- Front frame of an upright 23.8 inch advertising screen on a serving robot. Guests touch and bump it.
- Datum: centre of the glass face, z forward, y up.
- Glass: 338.6 × 626.6 mm, 2 mm thick, curved top and bottom, face at z = 0. It is bonded to a display of 308 × 538 × 11 mm behind it.
- The display hangs on two steel bars, 352 × 30 × 1.5 mm, rear faces at z = −17, centred at y = 210 and −165, with end holes at x = ±171.
- Rear housing: outline 362 × 650 mm, meets this part at z = −17. Its screws, 2.9 mm thread-forming, come from behind at x = ±171, y = 210, 50, −165 and −250.
- A camera, 55 × 10 × 10 mm, sits at the middle of the lower edge. It must look along −y, turned 38 degrees forward, with a clear view.
- White finish. 4,000 a year.

The housing's screws come from behind, so none shows from the front. I mould the frame in ABS, painted white, with 2.4 mm side walls and a rounded front edge that is kinder to a hip than a square one.

The opening leaves 1.2 mm round the glass, for moulding tolerance and because ABS shrinks more than glass in the cold. A ledge behind the glass overlaps its edge by 4.3 mm and closes that gap from view.

Eight bosses, 6.4 mm across with 2.3 mm cored holes 12.5 mm deep, take the housing's screws. The four that meet the steel bars are 1.5 mm shorter, so the same screws clamp the bars and the display's weight goes through steel to the housing.

At the lower edge a sloping notch gives the camera its view. Four small ribs end in a slope at the camera's angle, so it is aimed by being pressed against them, and glue holds it there without a bracket.

CAD program (build123d, mm):

```python
"""Bezel."""

import math
from build123d import *

THIN = 1.52
SKIN = 2.4
DRAFT = math.tan(math.radians(0.75))
SHUT_OFF = math.tan(math.radians(5))  # where a mould's cavity shuts on its core
PILOT, PIN_DRAFT = {2.9: 2.3, 3.5: 2.8}, math.tan(math.radians(0.6))  # cored holes for thread-forming screws
SIDES = (1, -1)
CAMERA_TILT = 38
SCREEN = (181, 325)
SCREEN_ROUND = 95
SCREEN_SEAM = 17
GLASS_T = 2
GLASS_INSET = 10.5
BEZEL_SCREW_X = 171
BAR_VS = (210, -165)
BEZEL_SCREWS = [(s * BEZEL_SCREW_X, v) for v in (*BAR_VS, 50, -250) for s in SIDES]
CHIN_CAMERA, CHIN_AT = (55, 10, 10), Pos(0, 5.5 - SCREEN[1], -12) * Rot(-CAMERA_TILT, 0, 0)  # it looks ahead and down, along its -y
X, Y, Z = Vector(1, 0, 0), Vector(0, 1, 0), Vector(0, 0, 1)
CUT = Mode.SUBTRACT


def block(x0, x1, y0, y1, z0, z1):
    return Solid.make_box(abs(x1 - x0), abs(y1 - y0), abs(z1 - z0), Plane(origin=(min(x0, x1), min(y0, y1), min(z0, z1))))


def rod(at, way, length, d, taper=0.0):
    """A round bar from at along way; taper widens it as it goes."""
    plane = Plane(origin=at, z_dir=way)
    return Solid.make_cone(d / 2, d / 2 + taper * length, length, plane) if taper else Solid.make_cylinder(d / 2, length, plane)


def notch(at, way, depth, size, grow=0.0):
    """A notch in a moulding's rim, with its floor at that point; its sides lean open along way, so that the mould shuts on a slope."""
    return Solid.make_loft([Wire.make_rect(*(v + 2 * (grow + rise * SHUT_OFF) for v in size), Plane(Vector(at) + way * rise)) for rise in (-grow, depth)], ruled=True)


def mirrored(half):
    return [*half, *((-x, y) for x, y in reversed(half) if x)]


def steps(a, b, count):
    return [a + (b - a) * k / count for k in range(count + 1)]


def bow(half, depth, n, lean=0.0, count=24):
    """Points of half a superellipse, from (half, 0) over (0, depth); its sides lean in for draft."""
    points = []
    for angle in steps(0, math.pi, count):
        c, s = math.cos(angle), abs(math.sin(angle))
        r = (abs(c) ** n + s ** n) ** (-1 / n)
        points.append(((half - lean * depth * r * s) * r * c, depth * r * s))
    return points


def spline(points, way=None, lean=0.0):
    """A smooth edge through points; with way, it leaves along way and comes back against it."""
    ends = way and [(way * s - X * lean) * (points[1] - points[0]).length for s in SIDES]
    return Edge.make_spline(points, ends, parameters=list(range(len(points))), scale=False)


def channel(outer, inner):
    return Wire([outer, Edge.make_line(outer @ 1, inner @ 1), inner, Edge.make_line(inner @ 0, outer @ 0)])


def oval(size, n, cap=None):
    """Outline of a full oval as a function of inset and height; with cap, only its two ends are curved, so deep."""
    def outline(inset, z):
        straight = size[1] - cap if cap else 0
        points = bow(size[0] - inset, size[1] - straight - inset, n)
        top, low = (spline([Vector(u, s * (straight + v), z) for u, v in points], Y * s) for s in SIDES)
        return channel(top, low) if cap else Wire([top, low])
    return outline


def rounding(start, end, count=5):
    """Stations (inset, z) of a quarter ellipse that leaves start level and meets end all but upright."""
    last = math.radians(84)
    return [(start[0] + (end[0] - start[0]) * math.sin(a) / math.sin(last), start[1] + (end[1] - start[1]) * (1 - math.cos(a)) / (1 - math.cos(last))) for a in steps(0, last, count)]


def swept(outline, *runs, ring=False):
    """A section carried round an outline. It passes through stations (inset, z); a list of stations is a smooth curve.
    Flat faces close it at its first and last station, unless it is a ring."""
    runs = [run if isinstance(run, list) else [run] for run in runs]
    joints = [(a[-1], b[0]) for a, b in zip(runs, runs[1:] + runs[:ring]) if math.dist(a[-1], b[0]) > 1e-6]
    faces = [f for run in runs + joints if len(run) > 1 for f in Shell.make_loft([outline(*s) for s in run], ruled=len(run) == 2).faces()]
    solid = Solid(Shell(faces + ([] if ring else [Face(outline(*runs[0][0])), Face(outline(*runs[-1][-1]))])))
    return solid.fix() if solid.volume > 0 else Solid(solid.wrapped.Reversed()).fix()


screen_outline = oval(SCREEN, 3, SCREEN_ROUND)


def chin(grow):
    """The notch under the screen, which the chin camera looks down from."""
    corners = lambda z, up: Wire.make_polygon([(x, y, z) for x, y in mirrored([(52 + grow, -SCREEN[1] - 8), (38 + grow / 2, -SCREEN[1] + up + grow)])])
    return Solid.make_loft([corners(-30, 5.2), corners(2, 5.8)], ruled=True)


def chin_window(grow=0.0):
    return notch((0, 5 - SCREEN[1], -7), -Z, 11, (CHIN_CAMERA[0] + 1, 10), grow)


with BuildPart() as bezel:
    add(swept(screen_outline, (GLASS_INSET, -GLASS_T), (GLASS_INSET - 0.1, 0), rounding((7.5, 0), (0.3, -7)), (0, -SCREEN_SEAM), (SKIN, -SCREEN_SEAM),
              (SKIN + 0.4, -6), (4.6, -4.2), (16, -4.2), (16, -GLASS_T), ring=True))
    add([rod((x, y, -SCREEN_SEAM), Z, SCREEN_SEAM - 3.5, 6.4, DRAFT) for x, y in BEZEL_SCREWS])
    add([rod((x, y, -SCREEN_SEAM), Z, 12.5, PILOT[2.9], -PIN_DRAFT) for x, y in BEZEL_SCREWS], mode=CUT)
    add(chin(SKIN) & swept(screen_outline, (1.3, -SCREEN_SEAM), (1.6, -6), (5, -3)))
    add([chin(0), chin_window(), *(rod((s * BEZEL_SCREW_X, v, -SCREEN_SEAM), Z, THIN, 8) for v in BAR_VS for s in SIDES)], mode=CUT)
    for x in (-24, -8, 8, 24):  # wedges that aim the chin camera
        rib = Solid.make_loft([Wire.make_rect(w, 7 + w, Plane((x, 11.5 - SCREEN[1], z))) for w, z in ((1.8, -4), (1.5, -15))], ruled=True)
        add(rib - CHIN_AT * block(-30, 30, -20, 30, CHIN_CAMERA[2] / 2, -20))

result = bezel.part
```
